300 pistons a year are needed for a double-acting air cylinder of 298.5 mm bore, at up to 10 bar. The datum is the stem's shoulder, on which the piston's underside sits.

- Stem: shoulder 39.3 mm across with a 1 mm root radius. Above it, an M24 x 2 thread runs from 3 to 39 mm. The joint must be airtight and is tightened to 200 N m by turning the stem, so the piston has to be held from above.
- Covers: flat faces 119 mm apart. The piston travels 80 mm and needs at least 3 mm left below. The upper cover has a central pocket, 122 mm wide and 6 mm deep.
- Air enters through 14.75 mm holes at 125 mm radius and must get a start when the piston lies on either cover.

Thrust is 70 kN down and 69 kN up. The piston's metal may never rub on the chromed bore. One fitter handles it, so keep it under 8 kg. Service is at -20 to 80 °C.

A steel disc of this size would weigh about 17 kg. In 6061-T6 it weighs 5.9 kg, so I turn it from aluminium and anodise it.

It is 35 mm thick, leaving 4 mm below at the end of the stroke. A 120 mm hub adds 5 mm in the middle, where bending is greatest, and fits the cover's pocket.

The thread starts 5 mm up, beyond the start of the stem's, so the shoulder seats first. It squeezes a 2 mm O-ring in a recess 1.6 mm deep. Two 8.2 mm holes in the hub take a pin spanner.

The rim is 297.5 mm across and has two grooves. The lower takes a 7 mm O-ring, squeezed 12%. The upper takes a PTFE strip that meets the bore after 0.2 mm, while the metal still has 0.3 mm to go.

Ring-shaped recesses on both faces, 4 mm deep, lie over the air holes. They give air 284 cm² to push on at once.

The model, in CadQuery:

```python
"""Piston. It is tightened against the stem's shoulder to 200 N m, with locking compound: a pin spanner holds the hub, a key turns the stem."""

import cadquery as cq

BORE = 298.5
RECESS_OUT, RECESS_IN, RECESS_DEPTH = 138, 100, 4  # radii and depth of the air spaces
PISTON_GROOVE = (286.2, 9.5, 5)
HUB_SEAT_D = 29
HUB_SEAT_DEPTH = 1.6
PISTON_T, PISTON_PLAY = 35, 1
HUB_D = 120
HUB_H = 5
HUB_CLEAR_D, HUB_CLEAR_DEPTH = 24.5, 5  # the piston's thread starts beyond the run-out of the stem's
SPANNER_HOLE, SPANNER_DEPTH, SPANNER_PCD = 8.2, 8, 90  # for a face pin spanner with 8 mm pins
WEAR_GROOVE = (295.1, 10.2, 19)
STEM_THREAD = 24
PISTON_H = PISTON_T + HUB_H
SPANNER_XY = [(side * SPANNER_PCD / 2, 0) for side in (-1, 1)]


def band(inner_d, outer_d, z, height):
    return cq.Workplane("XY").workplane(offset=z).circle(outer_d / 2).circle(inner_d / 2).extrude(height)


piston = (
    cq.Workplane("XY")
    .circle((BORE - PISTON_PLAY) / 2)
    .extrude(PISTON_T)
    .edges("%CIRCLE")
    .chamfer(1)
    .union(cq.Workplane("XY").circle(HUB_D / 2).extrude(PISTON_H))
)
for d, width, at in (PISTON_GROOVE, WEAR_GROOVE):
    piston = piston.cut(band(d, BORE, at, width))
for z in (0, PISTON_T - RECESS_DEPTH):
    piston = piston.cut(band(2 * RECESS_IN, 2 * RECESS_OUT, z, RECESS_DEPTH))

piston = (
    piston.faces("<Z")
    .workplane(origin=(0, 0, 0))
    .cboreHole(STEM_THREAD, HUB_CLEAR_D, HUB_CLEAR_DEPTH)
    .faces("<Z")
    .workplane(origin=(0, 0, 0))
    .hole(HUB_SEAT_D, HUB_SEAT_DEPTH)
    .faces(">Z")
    .workplane(origin=(0, 0, PISTON_H))
    .pushPoints(SPANNER_XY)
    .hole(SPANNER_HOLE, SPANNER_DEPTH)
)

result = piston
```
